Needed: the part that carries the electronics housing and sensors of an underwater rescue robot. Two a year.

Datum: the point under the housing's middle; x across, y to the bow.
- It is welded on 14 mm stainless cross tubes at y = ±88.5, ±265.5 and 442.5.
- Housing, up to 7 kg in air: M5 screws at (±40, ±115).
- Thruster below: four M3 on a 19 mm square at the datum.
- Second thruster: hung from an upright plate, 60 x 4, welded underneath at y = -193. It pushes up or down with 51 N at y = -255.
- Sonar: four M4, 80 x 66 mm apart, about (0, 389).
- Two sensor brackets, with feet 116 wide from y = 388 to 446: M4 at (±145, 402) and (±145, 424).
- Modem: M12 stem at (-65, 308).
- Two vertical water jets, 98 mm across, at (±193.5, 0) must stay free.
- Lake water; weight counts.

All the interfaces lie in one plane, so this is a flat laser-cut sheet. It is 316, like the tubes it is welded to, and 3 mm thick.

The main strip is 200 mm wide. Its edge at x = 100 stays clear of the jets, which begin at 193.5 - 49 = 144.5 mm. Only from y = 375 forward does it widen to 410 mm, to carry both bracket feet.

Seven windows with 10 mm corners take out about 1.4 kg of 3.8. The metal that stays follows the loads: strips over the cross tubes, a 44 mm web for the thruster at the datum, and a 28 mm strip over the hanging plate.

Beside the stern windows two bands of 22 mm remain. With 51 N at mid-span and its 62 mm lever, the stress is (51 x 177 / 4 + 51 x 62 / 2) / 66 = 58 MPa.

The screw holes are cut with clearance in the same pass.

CAD program (build123d, mm):

```python
"""Deck."""

from build123d import *

CLEAR = {3: 3.4, 4: 4.5, 5: 5.5, 6: 6.6, 10: 10.2, 12: 12.5, 20: 20.5}
TUBE_D = 14
BAY = 177  # from cross tube to cross tube
END_Y = 2.5 * BAY
POST_Y = [k * BAY for k in (-1.5, -0.5, 0.5, 1.5)]
PLATE_T = 3
DECK_HALF, DECK_BOW_HALF, DECK_BOW_Y = 100, 205, 375
DECK_WINDOWS = [(-50, 0, 56, 150), (50, 0, 56, 150), (0, -155, 156, 50), (0, -232, 156, 48), (0, 190, 156, 116), (15, 315, 90, 66), (0, 395, 56, 70)]
MOUNT = 19
SADDLE_FOOT = 40
MAIN_SADDLE_Y = 115
SONAR_Y = 389
SONAR_HOLES = (80, 66)
BRACKET_X = 145
BRACKET_Y = 388
BRACKET_SCREWS = (14, 36)
MODEM_AT = (-65, 308)
DECK_BOLTS = [(s * BRACKET_X, BRACKET_Y + y) for s in (-1, 1) for y in BRACKET_SCREWS]

stern, bow = POST_Y[0] - TUBE_D / 2, END_Y + TUBE_D / 2
with BuildPart() as deck:
    with BuildSketch() as plan:
        Polygon((-DECK_HALF, stern), (DECK_HALF, stern), (DECK_HALF, DECK_BOW_Y), (DECK_BOW_HALF, DECK_BOW_Y), (DECK_BOW_HALF, bow), (-DECK_BOW_HALF, bow), (-DECK_BOW_HALF, DECK_BOW_Y), (-DECK_HALF, DECK_BOW_Y), align=None)
        fillet(plan.vertices(), 10)
        for x, y, w, d in DECK_WINDOWS:
            with Locations((x, y)):
                RectangleRounded(w, d, 10, mode=Mode.SUBTRACT)
        with GridLocations(MOUNT, MOUNT, 2, 2):
            Circle(CLEAR[3] / 2, mode=Mode.SUBTRACT)
        with GridLocations(2 * SADDLE_FOOT, 2 * MAIN_SADDLE_Y, 2, 2):
            Circle(CLEAR[5] / 2, mode=Mode.SUBTRACT)
        with Locations((0, SONAR_Y)), GridLocations(*SONAR_HOLES, 2, 2):
            Circle(CLEAR[4] / 2, mode=Mode.SUBTRACT)
        with Locations(*DECK_BOLTS):
            Circle(CLEAR[4] / 2, mode=Mode.SUBTRACT)
        with Locations(MODEM_AT):
            Circle(CLEAR[12] / 2, mode=Mode.SUBTRACT)
    extrude(amount=PLATE_T)

result = deck.part
```
